This is the floor of a servo motor's terminal box, on which a fitter does all the wiring. The origin is the middle of its underside. The motor's top lies 1.5 mm below, with M4 threads at (±27, ±17.5) and a 2 mm gasket between. Leads rise through grommets, made for 13 mm holes in a 3.5 mm floor, at (29, 5) and (-15, -12). A circuit board rests at z = 9 on M3 screws at (-14, 13.3), (-2, -9.5) and (26, -8). The lid, 85 x 54 mm, stops at z = 6.3 over a 1 mm gasket squeezed to 0.8, with M4 screws at (±38.5, ±23). Cable screens 10 and 7 mm thick lie at z = 14.5, x = -33.5, y = 8.5 and -9.5, under a clamp with one M3 screw between them, at y = -1.25. An M4 earth screw goes at (-22, 1.5). All metal joints must conduct. Quantity: 3,000 yearly.

So many posts at different heights on one thin floor call for a die casting, here in A380. Only the underside with its feet, the rim, the pads and the holes are machined.

The floor is 3.5 mm, as the grommets need. Four feet 7 mm square stand 1.5 mm below it, and each base screw clamps straight through its foot, so the gasket's squeeze never depends on torque. The heads are countersunk, to lie flush with the floor. On top, the rim is milled at 5.5 mm for the gasket, and corner pads at 6.3 mm stop the lid.

The screens rest on a rib 23 mm long and 3 mm thick, with a boss in it for the clamp's screw. The earth boss is 8 mm across and stands 5 mm above the floor, with its top at z = 8.5. Feet, pads, rib and earth boss are masked from paint, so that current passes from screen and earth core to motor and lid.

The model, in CadQuery:

```python
"""Box base."""

from math import radians, tan
import cadquery as cq

DRAFT, CORE_DRAFT = 1.5, 3
STOCK = 0.5
THREADS = {3: (0.5, 2.5, 3.4), 4: (0.7, 3.3, 4.5), 5: (0.8, 4.2, 5.5), 6: (1, 5, 6.6)}
BOX_L = 85
BOX_W = 54
BOX_R = 2.5
BOX_RIM = 3
GASKET_GAP = 0.8
GASKET_W = 3.2
BASE_GASKET_T, FOOT_H = 2, 1.5  # bare feet stop the base at 0.5 of squeeze and carry the earth to the motor, whose top is two milled lands, level within 0.1
BASE_H, BASE_CHAMFER = 5.5, 0.5
BASE_FLOOR = 3.5
SINK_D = 9
FOOT_W = 7
CORNER_PAD = 7
LID_SCREW_AT = [(x, y) for x in (-38.5, 38.5) for y in (-23, 23)]
BASE_SCREW_AT = [(x, y) for x in (-27, 27) for y in (-17.5, 17.5)]
FRONT_GROMMET_AT, REAR_GROMMET_AT, GROMMET = (29, 5), (-15, -12), (10, 13, 16, 1.5)  # bore, groove, outside, lip
BOARD_SCREW_AT, BOSS_D, BOSS_H, BOSS_TAP = [(-14, 13.3), (-2, -9.5), (26, -8)], 6.5, 9, (5.5, 7)
EARTH_AT = (-22, 1.5)
EARTH_BOSS_D = 8
EARTH_BOSS_H = 8.5
SADDLE_H, SADDLE_SPAN, SADDLE_T = 14.5, 23, 3  # a bare rib on the base, on which both screens lie
CLAMP_AT = (-33.5, -1.25)
CLAMP_TAP = (8.5, 10.5)


def turned(contour):
    """A solid of revolution about z through the points (radius, z)."""
    return cq.Workplane("XZ").polyline(contour).close().revolve(360, (0, 0, 0), (0, 1, 0))


def drilled(d, depth):
    """A hole down from z = 0 that ends in a 140 degree drill point."""
    return turned([(0, 0), (d / 2, 0), (d / 2, -depth), (0, -depth - d / 2 * tan(radians(20)))])


def tapped(size, thread_depth, drill_depth):
    thread = cq.Workplane("XY").circle(size / 2).extrude(-thread_depth)
    return drilled(THREADS[size][1], drill_depth).union(thread)


def lean(height, angle=DRAFT):
    return height * tan(radians(angle))


def level(z):
    return cq.Workplane("XY", origin=(0, 0, z))


def box_plan(inset, corner_cut, radius=0.5):
    """The box's plan, set in from its sides and cut back round the four lid screws."""
    x, y = BOX_L / 2 - inset, BOX_W / 2 - inset
    u, v = BOX_L / 2 - corner_cut, BOX_W / 2 - corner_cut
    points = [
        (x, -v), (x, v), (u, v), (u, y), (-u, y), (-u, v),
        (-x, v), (-x, -v), (-u, -v), (-u, -y), (u, -y), (u, -v),
    ]
    inner = cq.selectors.BoxSelector((-u - 0.01, -v - 0.01, -1), (u + 0.01, v + 0.01, 1))
    return (
        cq.Sketch()
        .polygon(points + points[:1])
        .vertices(-inner)
        .fillet(radius)
        .reset()
        .vertices(inner)
        .fillet(corner_cut - max(4, inset + radius + 0.1))
        .reset()
    )


top = BASE_H + GASKET_GAP + STOCK
base = (
    level(top)
    .placeSketch(cq.Sketch().rect(BOX_L, BOX_W).vertices().fillet(BOX_R).reset())
    .extrude(-top - STOCK, taper=DRAFT)
    .faces("<Z")
    .edges()
    .chamfer(BASE_CHAMFER + STOCK)
)

tray_h = top - BASE_FLOOR
spread = lean(tray_h, 4.5)
inset, corner_cut = BOX_RIM + 0.6, CORNER_PAD + GASKET_W + 0.6
tray = (
    level(BASE_FLOOR)
    .placeSketch(
        box_plan(inset, corner_cut, 1.5),
        box_plan(inset - spread, corner_cut - spread, 1.5 + spread).moved(cq.Location((0, 0, tray_h))),
    )
    .loft(ruled=True)
    .faces("<Z")
    .edges()
    .fillet(0.8)
)
base = base.cut(tray)

saddle = (
    level(SADDLE_H)
    .center(CLAMP_AT[0], 0)
    .slot2D(SADDLE_SPAN, SADDLE_T, 90)
    .extrude(BASE_FLOOR - SADDLE_H, taper=-CORE_DRAFT)
)
base = base.union(saddle)

for places, d, height in (
    (BOARD_SCREW_AT, BOSS_D, BOSS_H),
    ([EARTH_AT], EARTH_BOSS_D, EARTH_BOSS_H),
    ([CLAMP_AT], BOSS_D - 0.5, SADDLE_H),
):
    root = d / 2 + lean(height - BASE_FLOOR, CORE_DRAFT) + 0.05
    boss = (
        turned([(0, 1), (root + 0.6, 1), (root + 0.6, BASE_FLOOR), (root, BASE_FLOOR), (d / 2, height), (0, height)])
        .edges(cq.selectors.RadiusNthSelector(1))
        .fillet(0.5)
    )
    for x, y in places:
        base = base.union(boss.translate((x, y, 0)))

# Each base screw clamps through a foot
base = base.cut(cq.Workplane("XY").rect(BOX_L, BOX_W).extrude(-BASE_GASKET_T))
base = base.union(cq.Workplane("XY").pushPoints(BASE_SCREW_AT).rect(FOOT_W, FOOT_W).extrude(-FOOT_H))

# The rim takes the gasket; four corner pads stop the lid at the right squeeze
inside = level(BASE_H).placeSketch(box_plan(BOX_RIM + 1, CORNER_PAD + GASKET_W + 1)).extrude(BOSS_H)
base = base.cut(level(BASE_H).placeSketch(box_plan(-1, CORNER_PAD)).extrude(BOSS_H).cut(inside))
base = base.cut(level(BASE_H + GASKET_GAP).pushPoints(LID_SCREW_AT).circle(CORNER_PAD).extrude(BOSS_H))

base = base.copyWorkplane(level(SADDLE_H)).pushPoints(LID_SCREW_AT + [EARTH_AT]).hole(4)
for x, y in BOARD_SCREW_AT:
    base = base.cut(tapped(3, *BOSS_TAP).translate((x, y, BOSS_H)))
base = base.cut(tapped(3, *CLAMP_TAP).translate((*CLAMP_AT, SADDLE_H)))
base = base.copyWorkplane(level(BASE_FLOOR)).pushPoints(BASE_SCREW_AT).cskHole(THREADS[4][2], SINK_D, 90)
base = base.copyWorkplane(level(SADDLE_H)).pushPoints([FRONT_GROMMET_AT, REAR_GROMMET_AT]).hole(GROMMET[1])

result = base
```
